- Right half of a quadcopter's tail wall. With its mirrored half, which meets it at x = 0, it also holds the video antenna.
- Datum: centre of the deck's upper face, tail toward +y; the top plate's underside is at z = 25.
- Slides down over 5 mm posts at (9.3, 87) and (17.7, 32); another part fills the second post's lowest 10 mm.
- Antenna mast: 4 mm across, leaning 30° back, leaving its support at y = 105.2, z = 27.8. Its lower end, 11 mm further down, has a ferrule 4.8 mm across and 2 mm long. It must not turn or pull out in a crash.
- The mast's 1.2 mm lead comes from inside the bay, which also needs air.
- A battery plug's flange, 26.6 mm wide and 4 mm thick, lies under the top plate at y = 78.3 and needs support until the plate is on.
- M2 screws and nuts are available.
- 10,000 a year.

The antenna sticks out behind and will be hit, so its support should bend: TPU, injection-moulded. Splitting the tail at x = 0 lets the two halves close round the mast like a clamp.

The bore is 3.8 mm for a 4 mm mast, and the halves stand 0.3 mm apart behind the body. Two M2 screws, one on each side of the mast, draw that slit together. Hexagonal pockets 4.1 mm across take a nut or a screw head. A groove traps the ferrule, so the mast cannot pull out even if the grip relaxes.

The wall is 1.6 mm thick, but two panels sunk in its outside, one within the other, leave 1.2 mm and then 0.8 mm. At the top it widens into an 8 mm high band, cut down 4 mm to make a ledge for the plug's flange. An opening in the back wall, 7 x 11 mm over both halves, lets out air and the antenna lead. Bores of 5.1 mm slide over the posts; the front ring starts at z = 10.

The part in CadQuery (millimetres):

```python
"""Tail shell right."""

import math
import cadquery as cq

TOP_T = 2
POST_L = 25
POST_D = 5
SLEEVE_BORE, LEAD_IN = POST_D + 0.1, 0.4
SLEEVE_H = 10  # on the middle post: another part fills it up to here, and this part's ring sits above
M2_HOLE = 2.2
DRAFT = 1
MID_POST = (17.7, 32)
REAR_POST = (9.3, 87)
TOP_WAIST = [(18.3, 2.2, 2), (16.2, 4.5, 2), (16.2, 25, 5), (21.6, 31, 3)]
TOP_SHOULDER = (20, 35.5, 4)
TOP_TAIL = [(12.4, 52, 20), (12.4, 65, 8), (15.5, 72, 8), (15.5, 88.5, 5)]
TOP_TIP = 94
TOP_FORK = [(7.5, -47.5, 3), (11.5, -53, 3), (11.5, -72, 3), (9.1, -76.5, 3), (9.1, -83.1, 3), (15.3, -83.1, 3), (15.3, -76, 10), (20.2, -36, 4)]
PLUG_FLANGE_T = 4
SLEEVE_D = 7.8
RECESS = 0.4
RING_D = 8
TAIL_WALL, TAIL_X, TAIL_START, TAIL_BAND_H, TAIL_BACK = 1.6, 11.6, (17.3, 36.2), 8, 92.6
TAIL_WEB = [(15.9, MID_POST[1]), (15.9, 36.5), (MID_POST[0], 36.5)]
TAIL_PANELS = [[(57, 1.2, 1), (82.6, 1.2, 1), (82.6, 7.5, 2), (79.5, 10.6, 2), (69, 12.8, 5), (57, 12.6, 2)], [(63, 2.6, 1), (80.8, 2.6, 1), (80.8, 5, 1), (78, 7.7, 2), (69.5, 9.2, 4), (63, 8.8, 1.5)]]  # one within the other
TAIL_VENT_W, TAIL_VENT_H, TAIL_VENT_Z = 7, 11, 7  # lets the bay's air and the mast's lead out
MAST_Y, MAST_Z, MAST_LEAN, MAST_D, MAST_GRIP = 105.2, 27.8, 30, 4, 11
SOCKET_W, SOCKET_DEPTH, SOCKET_SLIT, SOCKET_EDGE = 7.2, 6.6, 0.3, 0.6
SOCKET_FLARE = [(0, 90), (9, 90), (9, 92), (3.55, 95, 3.5), (3.45, 101), (0, 101)]
FERRULE_D, FERRULE_L = 4.8, 2
MAST_SCREW_ALONG, MAST_SCREW_OFF, MAST_LUG_R, MAST_SCREW_SEAT, MAST_SQUEEZE, COAX_D = -7.5, 4, 3.1, 2.1, 0.2, 1.2  # a screw on each side of the mast
SIDES = (-1, 1)


def outline(corners, plane="XY", offset=0):
    """A closed wire with straight sides through corners (x, y) or (x, y, radius)."""
    points = [cq.Vector(c[0], c[1]) for c in corners]
    runs = []
    for k, (corner, p) in enumerate(zip(corners, points)):
        radius = corner[2] if len(corner) > 2 else 0
        if not radius:
            runs.append([(p.x, p.y)])
            continue
        back, on = (points[k - 1] - p).normalized(), (points[(k + 1) % len(points)] - p).normalized()
        half = back.getAngle(on) / 2
        tangent = radius / math.tan(half)
        middle = p + (back + on).normalized() * (radius / math.sin(half) - radius)
        runs.append([(v.x, v.y) for v in (p + back * tangent, middle, p + on * tangent)])
    wire = cq.Workplane(plane).workplane(offset=offset).moveTo(*runs[0][0])
    for k, run in enumerate(runs):
        if k:
            wire = wire.lineTo(*run[0])
        if len(run) == 3:
            wire = wire.threePointArc(run[1], run[2])
    return wire.close()


def flip_x(corners):
    return [(-c[0], *c[1:]) for c in reversed(corners)]


def flip_y(corners):
    return [(c[0], -c[1], *c[2:]) for c in reversed(corners)]


def both_sides(corners):
    return corners + flip_x([c for c in corners if c[0]])


def sleeve_bore(post, foot=0.0):
    """Slides down over a post."""
    r = SLEEVE_BORE / 2
    profile = [(0, foot), (r + LEAD_IN, foot), (r, foot + LEAD_IN), (r, POST_L), (0, POST_L)]
    return outline(profile, "XZ").revolve(360, (0, 0, 0), (0, 1, 0)).translate((*post, 0))


def mid_ring(web):
    """Holds the wall's front end on the middle post, above the part that fills the post's foot. web: the plan from the wall to the ring."""
    height = POST_L - SLEEVE_H
    return (
        outline(web + [MID_POST], offset=SLEEVE_H)
        .extrude(height)
        .union(cq.Workplane("XY", origin=(*MID_POST, SLEEVE_H)).circle(SLEEVE_D / 2).extrude(height))
        .cut(sleeve_bore(MID_POST, SLEEVE_H))
    )


def mast_point(along, behind=0.0):
    """(y, z) along the mast's axis from the socket's mouth."""
    sin, cos = math.sin(math.radians(MAST_LEAN)), math.cos(math.radians(MAST_LEAN))
    return (MAST_Y + along * sin + behind * cos, MAST_Z + along * cos - behind * sin)


MAST_PLANE = cq.Plane(
    origin=(0, MAST_Y, MAST_Z),
    xDir=(1, 0, 0),
    normal=(0, math.sin(math.radians(MAST_LEAN)), math.cos(math.radians(MAST_LEAN))),
)
MAST_SCREWS = [mast_point(MAST_SCREW_ALONG, s * MAST_SCREW_OFF) for s in SIDES]


def top_plate_room():
    corners = TOP_FORK + flip_y(TOP_WAIST) + TOP_WAIST + [TOP_SHOULDER] + TOP_TAIL + [(0, TOP_TIP, 12)]
    return outline(both_sides(corners), offset=POST_L).extrude(TOP_T + 1).translate((0, 0.1, 0))


def tail_body():
    x, y = REAR_POST
    start_x, start_y = TAIL_START
    back, lug = SOCKET_DEPTH / 2, MAST_SCREW_OFF + MAST_LUG_R
    rear = [(-0.3, -back, 0.8), (-0.3, back, 0.8), (MAST_SCREW_ALONG + 5, back, 1), (MAST_SCREW_ALONG + 1.8, lug, 2.5), (MAST_SCREW_ALONG - 1.8, lug, 2.5), (-MAST_GRIP - 2, back, 1.5)]
    socket = [(TAIL_BACK - 1, POST_L), (TOP_TIP + 4, POST_L, 5), *[(*mast_point(along, behind), r) for along, behind, r in rear], (TAIL_BACK - 1, 14.5)]
    wall = [(0, start_y), TAIL_START, (TAIL_X, 52, 20), (TAIL_X, y), (x, y + 3.6), (0, TAIL_BACK)]
    band = [(0, start_y), (start_x + 0.6, start_y), *TOP_TAIL, (0, TOP_TIP)]
    tail = (
        outline(socket, "YZ")
        .extrude(SOCKET_W / 2, taper=2)
        .faces(">X")
        .edges("not <Y")
        .fillet(SOCKET_EDGE)
        .union(outline(wall).extrude(POST_L))
        .union(cq.Workplane("XY").center(x, y).circle(RING_D / 2).extrude(POST_L))
        .union(outline(band, offset=POST_L).extrude(-TAIL_BAND_H))
        .union(outline(SOCKET_FLARE, offset=POST_L - TAIL_BAND_H).extrude(TAIL_BAND_H + TOP_T))
        .cut(top_plate_room())
    )
    for step, panel in enumerate(TAIL_PANELS, 1):
        tail = tail.cut(outline(panel, "YZ", TAIL_X - step * RECESS).extrude(1))
    return tail


def make_tail_shell_right():
    """Half of the rear bay's wall, with a ledge for the battery plug and half of the mast's clamp."""
    x, y = REAR_POST
    start_x, start_y = TAIL_START
    inside = TAIL_X - TAIL_WALL
    bay = [(-1, start_y - 1), (start_x - TAIL_WALL + 0.3, start_y - 1), (inside, 52, 20), (inside, y - 4.3), (x - 3.6, y - 3.9, 1), (x - 4.6, y + 2.6, 1), (-1, TAIL_BACK - TAIL_WALL + 0.2)]
    ledge = [(inside - 1, 64), (13.8, 73, 3), (13.8, y - 4.4), (inside - 1, y - 4.25)]
    tail = (
        tail_body()
        .cut(outline(bay).extrude(POST_L))
        .cut(outline(ledge, offset=POST_L).extrude(-PLUG_FLANGE_T))
        .union(mid_ring(TAIL_WEB))
        .cut(sleeve_bore(REAR_POST))
    )

    tail = tail.cut(cq.Workplane(MAST_PLANE).circle((MAST_D - MAST_SQUEEZE) / 2).extrude(MAST_GRIP, both=True))
    tail = tail.cut(cq.Workplane(MAST_PLANE).circle(COAX_D).extrude(MAST_GRIP + 5, both=True))
    # traps the mast's ferrule
    tail = tail.cut(cq.Workplane(MAST_PLANE).workplane(offset=-MAST_GRIP).circle(FERRULE_D / 2).extrude(FERRULE_L))

    vent = (
        cq.Workplane("XZ", origin=(0, TAIL_BACK, TAIL_VENT_Z))
        .rect(TAIL_VENT_W, TAIL_VENT_H)
        .extrude(3)
        .edges("|Y")
        .fillet(2.5)
    )
    tail = tail.cut(vent)

    # the slit that the screws draw shut
    slit = cq.Workplane("XY", origin=(0, TOP_TIP - 1, 0)).box(SOCKET_SLIT, 30, 2 * POST_L, centered=(True, False, False))
    tail = tail.cut(slit)

    tail = tail.cut(cq.Workplane("YZ").pushPoints(MAST_SCREWS).circle(M2_HOLE / 2).extrude(5, both=True))
    seat_r, seat_l = 2.05, 10
    corner = 2 / math.cos(math.radians(30))
    for screw in MAST_SCREWS:  # holds a nut, or sinks a screw's head
        seat = (
            cq.Workplane("YZ", origin=(MAST_SCREW_SEAT, *screw))
            .polygon(6, seat_r * corner)
            .workplane(offset=seat_l)
            .polygon(6, (seat_r + seat_l * math.tan(math.radians(DRAFT))) * corner)
            .loft(ruled=True)
        )
        tail = tail.cut(seat)
    return tail


result = make_tail_shell_right()
```
